A paint sprayer of up to 18 kg stands on four feet, and each of these pieces carries the two feet of one side. Measure from the middle of the stand at floor level: x forward, y outward, z up.

- Rubber foot caps, 24.5 mm bore, are pushed on. Their round ends are centred at x = ±176, y = 145, z = 15.5 mm, and the floor of the bore lies 2 mm from that centre, toward its mouth.
- A flat steel plate rests on the piece and is joined to it. Its underside is at z = 191 mm; it runs from x = -70 to 60 and out to y = 77.
- Screws are tightened from under the plate at y = 40, so keep the space inside y = 55 free.
- On an uneven floor one foot carries 88 N.
- Wet floors, paint and knocks.
- 8,000 a year.

One tube bent twice gives both feet and the rail under the plate, with no joint at the knees. I use S235 tube, 25 x 1.5 mm: the 24.5 mm caps stretch over it and grip.

The rail runs at y = 75, just inside the plate's edge, which leaves the tube's outer side open for a fillet weld. Its axis is at z = 178.5, so its top meets the plate at 191. From there the ends splay straight to the feet.

The bends have a 50 mm centreline radius, twice the diameter, which a mandrel bender makes without flattening the tube.

The worst bending is at the plate's front edge, 116 mm from the foot: 88 N x 116 mm = 10.2 N·m. On a section modulus of 614 mm³ that is 17 MPa. The foot also stands 70 mm outside the rail, and the twist adds 5 MPa of shear, which leaves plenty for knocks. The stand is powder coated after welding.

The model, in OpenSCAD:

```openscad
// Leg, drawn on the side of the stand where outward is -y.

$fn = 96;
eps = 0.01;

LEG_D = 25;
LEG_WALL = 1.5;
LEG_BEND = 50;
KNEE = [96, -75, 178.5];
FOOT_R = 15.5;
FOOT = [176, -145, FOOT_R];
LEG_WAY = (KNEE - FOOT) / norm(KNEE - FOOT);

od = LEG_D;
bore = LEG_D - 2 * LEG_WALL;

leg_length = norm(KNEE - FOOT) - 2;      // from the knee's corner to the open end
leg_tilt = atan2(LEG_WAY.z, LEG_WAY.y);  // of the plane that holds the bent tube
bend_angle = acos(-LEG_WAY.x);
bend_setback = LEG_BEND * tan(bend_angle / 2);

// Bent rod in the xy plane, its crossbar along x, its ends longer by extra
module bent_rod(d, extra = 0) {
    // crossbar
    rotate([0, 90, 0])
        cylinder(d = d, h = 2 * (KNEE.x - bend_setback + eps), center = true);

    for (m = [0, 1]) mirror([m, 0, 0]) {
        // knee
        translate([KNEE.x - bend_setback, -LEG_BEND, 0])
            rotate([0, 0, 90 - bend_angle])
                rotate_extrude(angle = bend_angle)
                    translate([LEG_BEND, 0])
                        circle(d = d);

        // straight down to the foot
        translate([KNEE.x, 0, 0])
            rotate([0, 0, -bend_angle])
                translate([bend_setback - eps, 0, 0])
                    rotate([0, 90, 0])
                        cylinder(d = d, h = leg_length - bend_setback + eps + extra);
    }
}

translate([0, KNEE.y, KNEE.z])
    rotate([leg_tilt, 0, 0])
        difference() {
            bent_rod(od);
            bent_rod(bore, extra = 1);
        }
```
